Background: a hook rides on top of a curtain rod, and a sprung tab below pulls it down. This part joins the two round the back of the rod. Datum: the tab's front hole, on its outer face; x outward, y to the rear, z up.

- Tab: clearance holes for M2 screws at y 0 and 7.5, driven from inside. It spans y −3.3 to 10.8 and reaches z 5; a shoulder stands at z −3.1, with a 0.6 mm blend in the corner.
- Hook: a slot 5.05 wide, centred on x −0.75, begins at y 28.3. A 2 mm cross pin sits at y 38.3, z 39.1. The slot's floor falls rearward at 29° on a line 2.8 below the pin, and ends at y 33.1 to let the arm in from below; the slot's lid is 9.25 above the floor.
- Rods up to 40 mm, centred at y 0, z 26.8 for the thickest.
- Below z 29 the room is x −3.2 to 3.7, from y −3.5 back. Behind y 11 it has a floor at z 1.6, its front edge rounded to 4 mm. Nothing may pass y 50.
- Loads: 25 N upward at y 0, constant; 10 N sideways at z 62.
- Indoors; 100,000 a year.

The 25 N acts at y 0 while the arm has to pass behind the rod, so bending rules. At the weakest section, 8.3 × 5 mm under the hook, the stress is 25 × 39 / (5 × 8.3² / 6) = 17 MPa, all the time. Glass-filled nylon holds that where unfilled plastics would creep.

The arm is a C, 6 mm thick, drawn flat from a two-plate mould. Its inner edge clears the thickest rod by 1 mm, and its back reaches y 43. Pockets in the inner face even out the thickness.

At the tab the arm thins to a lug 3.5 mm thick that laps the outer face, with two 3 mm holes for threaded inserts. Its front upper corner is rounded to let a thick rod in.

At the hook a half lap outside and a cheek inside leave a tongue 5 mm thick, centred in the slot. The tongue lies on the slot's floor and nearly fills the height under the lid, so the hook cannot turn on its pin.

CAD program (CadQuery, mm):

```python
"""Right arm. The brief's datum lies at x 25.75, y 0, z 27.5 here."""

import math
import cadquery as cq

DRAFT = 0.6
PLAY = 0.2  # a side, between mouldings that slide or pass
WELD_H = 0.25
BOTH = (1, -1)
BODY_D = 54
WHEEL_Z = 48
WAIST_R = 12
HOOK_X, HOOK_W, VEE, LEG, BEND_R = 25, 29, 29, 22.5, 5
BAND_H = 12
CAP_SEAT = 11
ROLLER_D = 14
ROLLER_T = 2
KNUCKLE_S = 38.6
KNUCKLE_T = 4.3
KNUCKLE_PIN_D = 2
TONGUE_Y, TONGUE_T, TONGUE_SEAT = 28.5, 5, 1.5  # tip, thickness and underside of the arm inside the hook
CHEEK_FOOT, LAP_FOOT, LAP_R = -4.5, -0.5, 1  # a cheek on the arm's inner face and a half lap in its outer face centre the tongue in the hook
THROAT_S, THROAT_R = 38.2, 3  # where the arm turns in under the hook
ROD_D = 16
ROD_Z = WHEEL_Z + WAIST_R + ROD_D / 2
SLANT = math.cos(math.radians(VEE))
HOOK_Z = ROD_Z + (ROD_D / 2 + ROLLER_D / 2 - ROLLER_T - BEND_R) / SLANT  # centre of the bend
ARM_T = 6
LUG_T = 3.5
ARM_X, CHEEK_X = HOOK_X - LUG_T / 2, HOOK_X - TONGUE_T / 2
BAR_W = 6.6
LUG_PITCH = 7.5
LUG_W, LUG_NOSE_R = LUG_PITCH + BAR_W, 3  # flush with the tab in front, and rounded there to let a thick rod in
LUG_FOOT = 24.5
LUG_H = 8
LUG_EDGE = 3
LUG_ROOT = 0.6
LUG_Y, LUG_Z = LUG_PITCH / 2, LUG_FOOT + LUG_EDGE
LUG_HOLES = [(LUG_Y + s * LUG_PITCH / 2, LUG_Z) for s in BOTH]
ARM_BACK = (((9.5, LUG_FOOT), 2), ((12.9, 29.4), 3), ((22.3, 31.5), 8), ((29.5, 45.5), 20), ((43, 58), 8), ((43, 68.5), 6))  # corners and their radii
ARM_THROAT = (((23, 50.5), 20), ((18, 39.5), 5), ((3, LUG_FOOT + LUG_H), 10), ((LUG_Y - LUG_W / 2, LUG_FOOT + LUG_H), LUG_NOSE_R))
ARM_POCKETS, ARM_POCKET_W, ARM_POCKET_DEPTH = ((21.6, 39), (26.2, 48), (39, 60)), 3, 3.3
INSERT_D = 3
SLIDER_TO = ARM_X + ARM_T
LAP_X = SLIDER_TO - LUG_T


def block(xs, ys, zs):
    size = [abs(b - a) for a, b in (xs, ys, zs)]
    return cq.Workplane("XY", origin=(min(xs), min(ys), min(zs))).box(*size, centered=False)


def on_leg(s, t, rise=0):
    """y and z of a point of a hook's rear leg, from the centre of its bend."""
    turn = math.radians(VEE)
    return s * math.cos(turn) + (t + BEND_R) * math.sin(turn), rise - s * math.sin(turn) + (t + BEND_R) * math.cos(turn)


def lap_room():
    """What the tab takes of the arm's thickness."""
    return block((ARM_X, LAP_X), (-BODY_D, LUG_Y + LUG_W / 2 + PLAY), (LUG_FOOT - 2, LUG_FOOT + 2 * LUG_H))


def lap_bevel(face, foot, width):
    """Takes off the lower edge of a lug, which would meet the blend at the tab's root."""
    return (
        cq.Workplane("ZX", origin=(0, LUG_Y, 0))
        .polyline([(foot - 0.1, face - 0.1), (foot + LUG_ROOT + 0.1, face - 0.1), (foot - 0.1, face + LUG_ROOT + 0.1)])
        .close()
        .extrude(width / 2, both=True)
    )


def make_right_arm():
    tip = (TONGUE_Y - on_leg(0, TONGUE_SEAT)[0]) / SLANT
    top = CAP_SEAT - WELD_H - 0.1
    head = [on_leg(LEG + HOOK_W / 2, top, HOOK_Z), on_leg(tip + 0.2, top, HOOK_Z), on_leg(tip, TONGUE_SEAT, HOOK_Z)]
    throat = ((on_leg(THROAT_S, TONGUE_SEAT, HOOK_Z), THROAT_R), *ARM_THROAT)
    toe = (LUG_Y - LUG_W / 2, LUG_FOOT)
    outline = cq.Sketch().polygon([toe, *[at for at, _ in ARM_BACK], *head, *[at for at, _ in throat], toe])
    for at, radius in ARM_BACK + throat:
        outline = outline.reset().vertices(cq.selectors.NearestToPointSelector((*at, 0))).fillet(radius)
    outline.reset()
    arm = cq.Workplane("YZ", origin=(ARM_X, 0, 0)).placeSketch(outline).extrude(ARM_T, taper=DRAFT)

    # cheek
    corners = ((LEG, CHEEK_FOOT), (3 * LEG, CHEEK_FOOT), (3 * LEG, 2 * BAND_H), (LEG, 2 * BAND_H), (LEG, CHEEK_FOOT))
    cheek = outline.copy().polygon([on_leg(s, t, HOOK_Z) for s, t in corners], mode="i")
    arm = arm.union(cq.Workplane("YZ", origin=(ARM_X, 0, 0)).placeSketch(cheek).extrude(CHEEK_X - ARM_X, taper=DRAFT))

    arm = arm.cut(lap_room()).cut(lap_bevel(LAP_X, LUG_FOOT, LUG_W + 2 * PLAY))

    # half lap for the hook's clevis
    up_leg = cq.Plane(
        origin=(HOOK_X + TONGUE_T / 2, *on_leg(3 * LEG, LAP_FOOT, HOOK_Z)),
        xDir=(1, 0, 0),
        normal=(0, -SLANT, math.sin(math.radians(VEE))),
    )
    half_lap = cq.Sketch().rect(ARM_T, 2 * BAND_H).vertices().fillet(LAP_R).reset()
    arm = arm.cut(cq.Workplane(up_leg).center(ARM_T / 2, BAND_H).placeSketch(half_lap).extrude(2 * LEG))

    for a, b in zip(ARM_POCKETS, ARM_POCKETS[1:]):
        run = (b[0] - a[0], b[1] - a[1])
        middle = cq.Plane(
            origin=(CHEEK_X, a[0] + run[0] / 2, a[1] + run[1] / 2),
            xDir=(0, *run),
            normal=(1, 0, 0),
        )
        arm = arm.cut(
            cq.Workplane(middle)
            .slot2D(math.hypot(*run) - 1.2, ARM_POCKET_W)
            .extrude(ARM_X + ARM_POCKET_DEPTH - CHEEK_X, taper=2)
        )

    holes = (
        cq.Workplane("YZ", origin=(ARM_X, 0, 0))
        .pushPoints(LUG_HOLES)
        .circle(INSERT_D / 2)
        .extrude(ARM_T, both=True)
    )
    pin_hole = (
        cq.Workplane("YZ", origin=(ARM_X, 0, 0))
        .pushPoints([on_leg(KNUCKLE_S, KNUCKLE_T, HOOK_Z)])
        .circle(KNUCKLE_PIN_D / 2)
        .extrude(ARM_T, both=True)
    )
    return arm.cut(holes).cut(pin_hole)


result = make_right_arm()
```
